An image processor, 14 x 14 mm, gives off 1.5 W inside a closed case without vents. Its top faces an aluminium heat spreader across a gap of 1.4 mm. The gap is set by standoffs, board and solder, so it varies from unit to unit. Carry the heat across with a rise of no more than 5 K, and don't load the chip's solder balls hard. The piece stays on the spreader when the board is taken off for repair. It must insulate electrically. 30,000 a year.

Paste can't bridge 1.4 mm, and a metal block would press on the solder balls whenever the gap came out small. A soft, filled silicone pad does both jobs.

It matches the chip, 14 x 14, with corners of radius 1. At 1.8 thick it is squeezed by 0.4, so it still touches both faces when the gap is a few tenths wider. With a silicone of 3 W/mK, 1.4 mm over 196 mm² is 2.4 K/W, or 3.6 K at 1.5 W. It is die-cut from sheet that is tacky on one face only, and that face holds it to the spreader. With tack on both faces it could come away with the chip when the board is taken off.

The model, in CadQuery:

```python
"""Thermal pad."""

import cadquery as cq

CHIP_W = 14
THERMAL_PAD_T = 1.8

result = (
    cq.Workplane("XY")
    .rect(CHIP_W, CHIP_W)
    .extrude(THERMAL_PAD_T)
    .edges("|Z")
    .fillet(1)
)
```
